- Gives a 43 g toy its grip on smooth floors and table tops.
- Wheel: a seat 15.6 mm in diameter and 2.5 mm wide. On its outer side stands a flange of 18 mm diameter, on its inner side a bead 0.2 mm high.
- Rolling diameter: 20 mm, the same on both wheels, or the toy pulls to one side.
- Room: the wheel turns in a slot of the belly that leaves 0.4 mm beside the seat's inner edge.
- Load: about 0.15 N in running, 25 N when a hand leans on the toy. The drive pushes with up to 0.9 N at the rim.
- It must stay on without cement and go on by hand.
- Should look like a patterned tyre.
- 400,000 a year, two to a toy.

Grip and a hand fit both want something soft, and TPE moulds in the same presses as harder plastics, with no curing. The ring is 2.5 mm wide, to fill the seat between flange and bead.

Its bore is 15.2 mm, so it is stretched by 0.4 mm, or 2.6 %, on the seat. That holds it against turning, and the bead keeps it from creeping inward. The stretch also swells the outside by 0.3 mm, so the ring is moulded 19.7 mm across and comes to the rolling diameter of 20 mm on the wheel. Moulded at 20 mm, it would roll at about 20.3 mm. On the seat the rubber is about 2.2 mm thick, enough to stand 1 mm proud of the flange.

The tread has 24 notches on each shoulder, 0.4 mm deep and 1.2 mm long. The two rows are staggered by half a pitch and leave a plain band 0.5 mm wide in the middle, so the wheel always rolls on unbroken rubber. The mould parts on that band, and each half draws its own row of notches. Edges are rounded 0.7 mm.

The part in build123d (millimetres):

```python
"""Tyre."""

from build123d import *

TYRE_D = 19.7  # when free; the stretch on the seat swells it to the rolling diameter of 20
TYRE_X = (12.9, 15.4)
SEAT_D = 15.6
TREADS, TREAD_DEPTH, TREAD_LENGTH, TYRE_STRETCH = 24, 0.4, 1.2, 0.4

half = (TYRE_X[1] - TYRE_X[0]) / 2
with BuildPart() as tyre:
    Cylinder(TYRE_D / 2, 2 * half)
    fillet(tyre.edges().filter_by(GeomType.CIRCLE), 0.7)
    Cylinder((SEAT_D - TYRE_STRETCH) / 2, 2 * half, mode=Mode.SUBTRACT)
    for side in (1, -1):  # tread notches, staggered on the two shoulders
        with BuildSketch(Plane.XY.offset(side * 0.25)):
            with PolarLocations(TYRE_D / 2, TREADS, start_angle=side * 90 / TREADS):
                Rectangle(2 * TREAD_DEPTH, TREAD_LENGTH)
        extrude(amount=side * half, mode=Mode.SUBTRACT)

result = tyre.part
```
